A line robot squeezes an overhead wire from below with a sprung roller, and this part holds that roller and moves 14 mm up and down with it. From the roller's centre, with y along its pin and z up: the roller is 34 mm across and 18 wide, with a 1 mm shim at each end; its pin has an 8 mm shoulder, 28 long, enters from −y and ends in an M6 thread. Two 8 mm steel rods at x = ±19 guide the part in the clamp body below, a 22 mm spring pushes up at z = −29 with up to 740 N, and an M5 shoulder screw on the spring's axis limits the rise; the recess is 62 mm wide in x with 4.5 mm corner radii at its floor, and y is free from −20 to 22. It works outdoors in rain, and 120 are needed a year.

The roller with its shims asks for a 20 mm gap, and the spring for a solid base under it. I mill both from one block of 6061 and anodise it. The base is 52 × 36 × 9 mm. Its half width of 26 mm clears the radius at the recess's floor, and its top at z = −20 leaves 3 mm under the roller's rim.

Two lugs, 8 mm thick, carry the pin. The front one is reamed to 8 mm and the rear one tapped M6, so the pin's shoulder lands on the rear lug's inner face and the gap is not pulled shut. The rods are pressed into bores 0.02 mm under size, through the full 9 mm.

With 740 N in the middle of a 28 mm span between the lugs, the base sees 5.2 N m. Across its three holes 31 mm of width remain, so the stress is about 12 MPa.

CAD program (CadQuery, mm):

```python
"""Roller fork."""

import cadquery as cq


def pair(half):
    return -half, half


def size(span):
    return span[1] - span[0]


LEAD_IN = 0.5
PRESS = 0.02  # off the hole of a pressed m6 dowel: an undersize reamer
B688 = (8, 16, 5)
LUG_Y, LUG_R, FORK_BASE_HALF, FORK_BASE_Z = (10, 18), 9, 26, (-29, -20)
ROD_X = pair(19)
ROD = (8, 50)


def both_sides(half):
    """Corners of one half, followed by their mirror image."""
    return half + [(-x, z) for x, z in reversed(half)]


def drill(body, plane, places, d, depth):
    return body.copyWorkplane(plane).pushPoints(places).hole(d, depth)


def seat(body, plane, places, d, depth):
    """A reamed or bored seat with its lead-in."""
    return body.copyWorkplane(plane).pushPoints(places).cskHole(d, d + 2 * LEAD_IN, 90, depth)


def make_roller_fork():
    low, top = FORK_BASE_Z
    body = (
        cq.Workplane("XZ")
        .polyline(both_sides([(FORK_BASE_HALF, low), (FORK_BASE_HALF, top), (LUG_R, top), (LUG_R, LUG_R)]))
        .close()
        .extrude(LUG_Y[1], both=True)
    )
    # the feet of the lugs, then their round tops
    feet = cq.selectors.BoxSelector((-LUG_R - 1, -1, top - 1), (LUG_R + 1, 1, top + 1))
    body = body.edges("|Y").edges(feet).fillet(4.5)
    body = body.faces(">Z").edges("|Y").fillet(LUG_R - 1)

    # the gap between the lugs
    gap = (
        cq.Workplane("XY", origin=(0, 0, top))
        .rect(2 * FORK_BASE_HALF, 2 * LUG_Y[0])
        .extrude(LUG_R - top + 1)
    )
    body = body.cut(gap)

    front = cq.Workplane("XZ", origin=(0, -LUG_Y[1], 0))
    back = cq.Workplane("ZX", origin=(0, LUG_Y[1], 0))
    under = cq.Workplane("YX", origin=(0, 0, low))
    body = seat(body, front, [(0, 0)], B688[0], size(LUG_Y))
    body = drill(body, back, [(0, 0)], 6, size(LUG_Y))
    body = seat(body, under, [(0, x) for x in ROD_X], ROD[0] - PRESS, top - low)
    return drill(body, under, [(0, 0)], 5, top - low)


result = make_roller_fork()
```
